Visitors lean and sit on the lap of a seated robot, and this cover of its left thigh is what they touch. It should look like silver metal.

Distances run from the knee axis toward the hip:
- the cover's axis splays 6.3° outward from the thigh's frame;
- formers support it at 190 mm (radius 61.2) and 365 mm (radius 72.1), each on one arc at the top and one underneath, just under 40 mm wide; the lower arc has two M4 threads, 8° either side of the lowest line;
- a block from 30 to 42 mm has a crown of radius 51.5 mm, 28 mm wide, at the top;
- the shin folds back under the thigh, up to 107° from straight;
- the hip's plates must be hidden up to 370 mm on the inner side and 480 mm on the outer;
- 800 N may press on the top.

It slides on from the knee. Two a year.

Three supports that grow evenly toward the hip fit a cone, and a cone can be rolled from flat sheet without a tool. The outside radius is 51 mm at the knee and grows by 0.062 mm for each millimetre. The sheet is 5052-H32, 1.2 mm thick, cut by laser, rounded along its edges, rolled and brushed. Square edges from the laser could cut a visitor who grips the cover. So the whole outline, seam and notch included, is rounded to 0.5 mm on both faces while the sheet is still flat and easy to reach; 0.2 mm of the thickness stays straight between the two roundings.

The cone closes on a seam along the underside, which widens from 0.4 mm near the knee to 0.6 mm at the hip, and is 1 mm wider at the surface, where its edges are rounded. There it is out of sight, the M4 screws hold both its edges, and the visitor presses on unbroken metal. The top reaches over the block's crown, so a load on it there goes into the frame. About 27 mm still stand free in front of the crown, and about 75 mm behind the upper former. How the thin skin bears 800 N on these free ends and between supports is still to be tested.

The knee end is cut back from a few millimetres at the top to more than 80 mm underneath, where the shin folds in. A slanting cut at the hip leaves the outer side longer. A rounded notch in the knee's edge, toward the outer side, stops short of the crown.

The part in build123d (millimetres):

```python
"""Left thigh shell. Origin on the knee axis; z runs to the hip, y down."""

from collections import namedtuple
from math import acos, cos, degrees, hypot, radians, sin, tan
from build123d import *

THIGH_SKEW = 6.3
CLEAR = {2.5: 2.9, 3: 3.4, 4: 4.5, 5: 5.5, 6: 6.6, 8: 9}  # ISO 273, medium
RIVET_HOLE = 3.1
THIGH_FORMERS = (190, 365)
SKIN, SEAM = 1.2, 0.4  # the outline, modelled square, is rounded to 0.5 on both faces before the sheet is rolled
THIGH_CONE = (51, 0.062)
THIGH_KNEE_CUT = [(-70, 3), (-25, 5), (-5, 12), (12, 27), (70, 106)]  # down, along
THIGH_HIP_CUT = [(-95, 372), (-60, 394), (-20, 425), (10, 458), (45, 490), (95, 500)]  # out, along


def rounded(corners):
    """A face from corners (u, v, radius); without a radius the corner stays sharp."""
    corners = [(*c, 0)[:3] for c in corners]
    points, marks, edges = [Vector(c[0], c[1]) for c in corners], [], []
    for k, (p, corner) in enumerate(zip(points, corners)):
        a, b, r = (points[k - 1] - p).normalized(), (points[(k + 1) % len(points)] - p).normalized(), corner[2]
        half = acos(max(a.dot(b), -1)) / 2
        marks.append((p + a * (r / tan(half)), p + (a + b).normalized() * (r / sin(half) - r), p + b * (r / tan(half))) if r else (p, p, p))
    for corner, (start, middle, end), following in zip(corners, marks, marks[1:] + marks[:1]):
        if corner[2]:
            edges.append(Edge.make_three_point_arc(start, middle, end))
        if (following[0] - end).length > 1e-6:
            edges.append(Edge.make_line(end, following[0]))
    face = Face(Wire(edges))
    return face if face.normal_at().Z > 0 else -face


def curved(*runs):
    """A face bounded by a smooth curve through each run of points, and by straight lines between the runs."""
    edges = []
    for run, following in zip(runs, runs[1:] + runs[:1]):
        if len(run) > 1:
            edges.append(Edge.make_spline([Vector(*p) for p in run]))
        if run[-1] != following[0]:
            edges.append(Edge.make_line(run[-1], following[0]))
    face = Face(Wire(edges))
    return face if face.normal_at().Z > 0 else -face


def through(face, plane, start=-400, end=400):
    """The prism of a face that is laid on a plane."""
    return Solid.extrude(plane.offset(start) * face, plane.z_dir * (end - start))


def spot(point, way):
    """The place of a screw's seat or a hole's mouth: z points out of the work."""
    return Plane(Vector(point), z_dir=Vector(way)).location


def drill(d, depth, places, above=0.0):
    """Cuts a hole below each place, in the part that is being built."""
    add([p * Solid.make_cylinder(d / 2, depth + above, Plane.XY.offset(-depth)) for p in places], mode=Mode.SUBTRACT)


def cone_r(cone, z):
    return cone[0] + cone[1] * z


def cone_face(cone, z0, z1, start, sweep):
    line = Edge.make_line((cone_r(cone, z0), 0, z0), (cone_r(cone, z1), 0, z1))
    return Face.revolve(line.rotate(Axis.Z, start), sweep, Axis.Z)


def trimmed(surface, keep=(), away=()):
    for solid in keep:
        surface = max((surface & solid).faces(), key=lambda f: f.area)
    for solid in away:
        surface = max((surface - solid).faces(), key=lambda f: f.area)
    return surface


def sheet_behind(face, t, inside):
    """Sheet of thickness t on that side of a face where the point inside lies; its edges are square to the face."""
    p = face.position_at(0.5, 0.5)
    return Solid.thicken(face, t if face.normal_at(p).dot(Vector(inside) - p) > 0 else -t)


def rolled_shell(cone, z0, z1, start, sweep=None, keep=(), away=(), t=SKIN):
    """Sheet that is rolled to a cone or cylinder about z; without a sweep it closes on a seam at start."""
    gap = 0 if sweep else degrees(SEAM / cone[0])
    face = trimmed(cone_face(cone, z0, z1, start + gap / 2, sweep or 360 - gap), keep, away)
    return sheet_behind(face, t, (0, 0, (z0 + z1) / 2))


def circle_of(d, count=4, start=45):
    return [(d / 2 * cos(radians(start + 360 * k / count)), d / 2 * sin(radians(start + 360 * k / count))) for k in range(count)]


Screws = namedtuple("Screws", "kind d length places")
BUTTON = "Button screw"
STANDOFF = "Standoff"
RIVET = "Rivet"
STUD = 4  # the threaded end of a standoff


def clear(*sets, at=Location()):
    """Clearance holes, in the piece that stands at that place."""
    for s in sets:
        drill(RIVET_HOLE if s.kind == RIVET else CLEAR[s.d], STUD if s.kind == STANDOFF else s.length + 0.5, [at.inverse() * p for p in s.places], above=0.8)


THIGH_SHELL_AT = Rot(0, 0, -THIGH_SKEW) * Rot(-90, 0, 0)


def seam_screws(middle, radius, ways):
    """Two screws that hold a rolled shell on a former, one on each side of its seam."""
    return [spot(Vector(middle) + Vector(w) * (radius + 0.4), w) for w in ways]


THIGH_SEAM = (-98, -82)
THIGH_MIDDLES = [(y * tan(radians(THIGH_SKEW)), y, 0) for y in THIGH_FORMERS]
THIGH_SHELL_SCREWS = Screws(BUTTON, 4, 10, [p for m in THIGH_MIDDLES for p in seam_screws(m, cone_r(THIGH_CONE, hypot(*m)), [(u, 0, v) for a in THIGH_SEAM for u, v in circle_of(2, 1, a)])])
side = 1

knee_end = curved(THIGH_KNEE_CUT, [(70, -20)], [(-70, -20)])
hip_end = curved(THIGH_HIP_CUT, [(95, 560)], [(-95, 560)])
away = [through(knee_end, Plane.YZ), through(hip_end, Plane.XZ)]
if side > 0:  # the left shell has a relief over the knee
    away.append(through(rounded([(-24, -6, 0), (24, -6, 0), (0, 42, 13)]), Plane.XZ, 0, 70).rotate(Axis.Z, 31))
with BuildPart() as shell:
    add(rolled_shell(THIGH_CONE, 0, 530, 90, away=away))
    clear(THIGH_SHELL_SCREWS, at=THIGH_SHELL_AT)
    if side < 0:
        mirror(about=Plane.YZ, mode=Mode.REPLACE)

result = shell.part
```
